Battery lid of a toy truck; its excavator turns on it. In mm: x rearward from the turret's axis, z from the deck's top.

The deck's recess runs from x -26.4 to 14.7, y ±14.2, 1.1 deep and, ahead of x -13.7, 2.5 deep. Behind, a pocket 9 wide reaches under the deck to x 17, z -2.5. Between x -12.5 and 12.5, y ±13.5, the recess opens into the battery bay: four button cells, 11.6 across, at x ±6.5, y ±7.5, tops at z -1.8. The screw (1.7 thread, 1.2x1.6 neck, 3.2 head) enters a boss at (-21.4, 0), top z -2.5, and must stay with the lid.

The turret stands on five feet at radius 11.6, z 3.2. Its 3.7 post ends at z -2.4 above a 5 mm washer; a 3.5x1 O-ring must brake it. Below, two sprung strips, 0.2 thick, with 1.3 holes at x 0, y ±4.7 and ±10.3, push up with 5.6 N.

The lowered boom passes 24.5 above the deck at x -25 and should seem to rest there. 200,000 a year.

Lid, turntable and boom rest are one ABS injection moulding, so the excavator lifts off with the lid and no further fasteners are needed. The plate is 1.1 mm thick to lie flush. At the rear a tongue 8.4 mm wide hooks 1.8 mm under the deck, and the single screw holds the front.

The screw sits in a 1.5 mm well. Its thread is driven once through a 1.45 mm hole, and afterwards only the 1.2 mm neck turns there, so it can't drop out.

The turret's feet ride on a ring 1.4 mm wide and 3.2 mm high. With its cross ribs the ring also stiffens the plate above the springs. A gland of 5.3 mm leaves about 0.8 mm for the 1 mm cord, which squeezes the O-ring on the post. Four studs underneath are melted over the strips.

The rest is a frame with two horns 23.5 mm high. Their tips are 1 mm below the lowered boom's underside, and the crossbar stops at 19 mm, so the boom, pointing straight ahead, seems to rest there but touches nothing. Swung some 20° aside while down, it passes only 24.1 mm above the deck at the horns' outer corners: it would strike horns level with its underside, 24.5 mm high, by 0.4 mm, and clears these by 0.6 mm. One slide forms the opening below the bar.

CAD program (build123d, mm):

```python
"""Deck cover. The origin lies 13 ahead of the turret's axis and 25.7 below the deck's top; x runs rearward."""

from functools import cache
from math import radians, tan
from build123d import *

WALL = 1.2
THIN = 1.0
DRAFT = 0.7
LEAD = 0.2  # lead-in of small holes and pegs
CORNER = 0.5  # inside corners between walls
SIDES = (-1, 1)
CAPTIVE_D = 1.45
RUN = 0.2
DECK = 25.7
COVER_X = (-13.3, 27.6)
COVER_Y = 14.1
COVER_T = 1.1
COVER_Z = DECK - COVER_T
COVER_SCREW, WELL_D, WELL_DEPTH = (-8.4, 0), 4.6, 1.5  # the well lies clear of the boom rest's crossbar
WELL_FOOT = DECK - WELL_DEPTH - THIN
TONGUE_Y, TONGUE_X = 4.2, (24.8, 29.5)  # from under the turntable to 1.8 under the deck; its end is gated, and has room for the stub
TURRET_X = 13
RING_R, RING_T, RING_H, BEARING_D = 11.6, 1.4, 3.2, 6.2  # the turntable under the turret
CELL_SEAT = 12
CELL_Y = 7.5
CELL_PITCH = CELL_SEAT + THIN  # a partition keeps the cans apart
CELL_XS = [TURRET_X + s * CELL_PITCH / 2 for s in SIDES]
BAY_X = (CELL_XS[0] - CELL_SEAT / 2, CELL_XS[1] + CELL_SEAT / 2)
STRIP_T = 0.2
LEAF_STUDS = 5.6
STAKE_D = 1.2
STAKE_HEAD_D = 2
STAKE_HEAD_H = 0.7
REST_X, REST_Y, REST_T, REST_W, REST_H = -11.9, 8.7, 2.2, 4.4, 23.5  # the lowered boom swings over the horns' outer corners at 24.1
REST_BAR, REST_FOOT, REST_DRAFT = (15.4, 19), (3.4, 1.3), 0.55
POST_D, BEARING_DROP = 3.6, 2.2
GLAND_D = 5.3
GLAND_DEPTH = 1.4
GLAND_BOSS_D = 7.6


def about(middle, size):
    return (middle - size / 2, middle + size / 2)


def both(half):
    return (-half, half)


def lean(height, draft=DRAFT):
    return abs(height) * tan(radians(draft))


def rectangle(x, y, z, r=0):
    with BuildSketch(Plane.XY.offset(z)) as sketch:
        with Locations((sum(x) / 2, sum(y) / 2)):
            Rectangle(x[1] - x[0], y[1] - y[0])
        if r:
            fillet(sketch.vertices(), r)
    return sketch.sketch


def outline(corners, plane, r=0):
    """A polygon; a corner's third number, or r, rounds it."""
    with BuildSketch(plane) as sketch:
        with BuildLine():
            Polyline([c[:2] for c in corners], close=True)
        make_face()
        for c in corners:
            if radius := (c[2] if len(c) > 2 else r):
                fillet(sketch.vertices().sort_by_distance((*c[:2], 0))[0], radius)
    return sketch.sketch


def block(x, y, z, draft=0, r=0, mode=Mode.ADD):
    """A pad or pocket from its root z[0] to its tip z[1], toward which it narrows by the draft."""
    less = lean(z[1] - z[0], draft)
    tip = rectangle((x[0] + less, x[1] - less), (y[0] + less, y[1] - less), z[1], r and max(r - less, r / 2))
    return loft([rectangle(x, y, z[0], r), tip], ruled=True, mode=mode)


def turned(profile, plane, mode=Mode.ADD):
    """Revolves (radius, height) corners about the plane's normal."""
    section = Plane(plane.origin, x_dir=plane.x_dir, z_dir=-plane.y_dir)
    return revolve(outline(profile, section), Axis(plane.origin, plane.z_dir), mode=mode)


def upright(at):
    return Plane((*at, 0), x_dir=(1, 0, 0), z_dir=(0, 0, 1))


def post(plane, d, z, draft=0, tip=0, mode=Mode.ADD):
    """A round boss from its root z[0] to its end z[1], with a chamfer at the end."""
    r, way = d / 2 - lean(z[1] - z[0], draft), 1 if z[1] > z[0] else -1
    end = [(r, z[1] - way * tip), (r - tip, z[1])] if tip else [(r, z[1])]
    return turned([(0, z[0]), (d / 2, z[0]), *end, (0, z[1])], plane, mode)


def bore(plane, d, z, lead=LEAD, draft=0):
    """A hole from its mouth z[0], where it has a lead-in, to z[1]."""
    way = 1 if z[1] > z[0] else -1
    mouth = [(d / 2 + lead, z[0]), (d / 2, z[0] + way * lead)] if lead else [(d / 2, z[0])]
    return turned([(0, z[0]), *mouth, (d / 2 - lean(z[1] - z[0], draft), z[1]), (0, z[1])], plane, Mode.SUBTRACT)


def level(edges, z):
    """Those of the edges that lie at that height."""
    return edges.filter_by(lambda e: all(abs((e @ u).Z - z) < 0.01 for u in (0, 0.5, 1)))


def stake(at, z, way, staked):
    """A stud through a contact, its end melted to a head."""
    under = z + way * STRIP_T
    if staked:
        post(upright(at), STAKE_D, (z, under))
        post(upright(at), STAKE_HEAD_D, (under, under + way * STAKE_HEAD_H))
    else:
        post(upright(at), STAKE_D, (z, under + way * STAKE_HEAD_H * (STAKE_HEAD_D / STAKE_D) ** 2))


def rest_window():
    """The opening between the boom rest's posts, under its crossbar."""
    low = REST_Y - REST_W / 2
    high = low + lean(REST_BAR[0], REST_DRAFT)
    return outline([(low, 0, 0), (high, REST_BAR[0], 0.6), (-high, REST_BAR[0], 0.6), (-low, 0, 0)], Plane.YZ.shift_origin((0, 0, DECK)).offset(REST_X))


def boom_rest():
    inner, outer = about(REST_Y, REST_W)
    less = lambda z: lean(z, REST_DRAFT)
    half = [(outer, 0, 0), (outer - less(REST_H), REST_H, 0.8), (inner + less(REST_H), REST_H, 0.8), (inner + less(REST_BAR[1]), REST_BAR[1], 0.6)]
    with BuildPart() as rest:
        extrude(outline([*half, *((-y, z, r) for y, z, r in half[::-1])], Plane.YZ.shift_origin((0, 0, DECK)).offset(REST_X)), amount=REST_T, both=True)
        block(about(REST_X, REST_T), both(outer + 1), (DECK, DECK + REST_H), REST_DRAFT, mode=Mode.INTERSECT)
        fillet(rest.edges().filter_by(lambda e: e.center().Z > DECK + 1 and abs(e.center().X - REST_X) > REST_T / 4), 0.4)
        extrude(rest_window(), amount=REST_T, both=True, mode=Mode.SUBTRACT)
    return rest.part


@cache
def make_deck_cover(staked=True):
    axis = upright((TURRET_X, 0))
    with BuildPart() as cover:
        # Plate, screw well, and the boom rest on its feet
        block(COVER_X, both(COVER_Y), (COVER_Z, DECK), r=0.5)
        post(upright(COVER_SCREW), WELL_D + 2.2, (COVER_Z, WELL_FOOT))
        bore(upright(COVER_SCREW), WELL_D, (DECK, DECK - WELL_DEPTH))
        bore(upright(COVER_SCREW), CAPTIVE_D, (DECK - WELL_DEPTH, WELL_FOOT), 0)
        add(boom_rest())
        toe, instep = REST_X + REST_FOOT[0], DECK + REST_FOOT[1]
        for s in SIDES:
            middle = Plane.XZ.offset(-s * REST_Y)
            extrude(outline([(REST_X, DECK, 0), (toe, DECK, 0), (toe, instep, 0.6), (REST_X, instep, 0)], middle), amount=REST_W / 2 - 0.6, both=True)
            front, low = COVER_X[0] + 0.2, WELL_FOOT + 0.1
            extrude(outline([(front, COVER_Z), (front, low), (toe + 2, low), (BAY_X[0] - WALL - 0.5, COVER_Z)], middle), amount=REST_W / 2, both=True)  # rib

        # Tongue, ribbed turntable and studs
        tongue = [(TONGUE_X[0], COVER_Z), (COVER_X[1], COVER_Z), (COVER_X[1], COVER_Z - 0.05), (TONGUE_X[1] - 0.3, COVER_Z - 0.05), (TONGUE_X[1], COVER_Z - 0.35), (TONGUE_X[1], COVER_Z - WALL), (TONGUE_X[0], COVER_Z - WALL)]
        extrude(outline(tongue, Plane.XZ), amount=TONGUE_Y, both=True)
        inside, outside = about(RING_R, RING_T)
        turned([(inside, DECK), (outside, DECK), (outside - 0.05, DECK + RING_H), (inside + 0.05, DECK + RING_H)], axis)
        for s in SIDES:
            block(about(TURRET_X, 2 * inside), about(s * (BEARING_D / 2 - 0.7), WALL), (DECK, DECK + RING_H - 0.3), DRAFT)
        block(about(TURRET_X, WALL), both(RING_R), (DECK, DECK + RING_H - 0.3), DRAFT)
        post(axis, GLAND_BOSS_D, (DECK, DECK + RING_H), DRAFT)
        fillet(level(cover.edges(), DECK).filter_by(lambda e: (e @ 0.5 - Vector(TURRET_X, 0, DECK)).length < outside + 0.1), CORNER)
        post(axis, BEARING_D, (DECK, DECK - BEARING_DROP), DRAFT)
        bore(axis, GLAND_D, (DECK + RING_H, DECK + RING_H - GLAND_DEPTH), draft=DRAFT)
        bore(axis, POST_D + RUN + 0.1, (DECK + RING_H - GLAND_DEPTH, DECK - BEARING_DROP), 0, DRAFT)
        for y in (y for s in SIDES for y in about(s * CELL_Y, LEAF_STUDS)):
            stake((TURRET_X, y), COVER_Z, -1, staked)
    return cover.part


result = make_deck_cover()
```
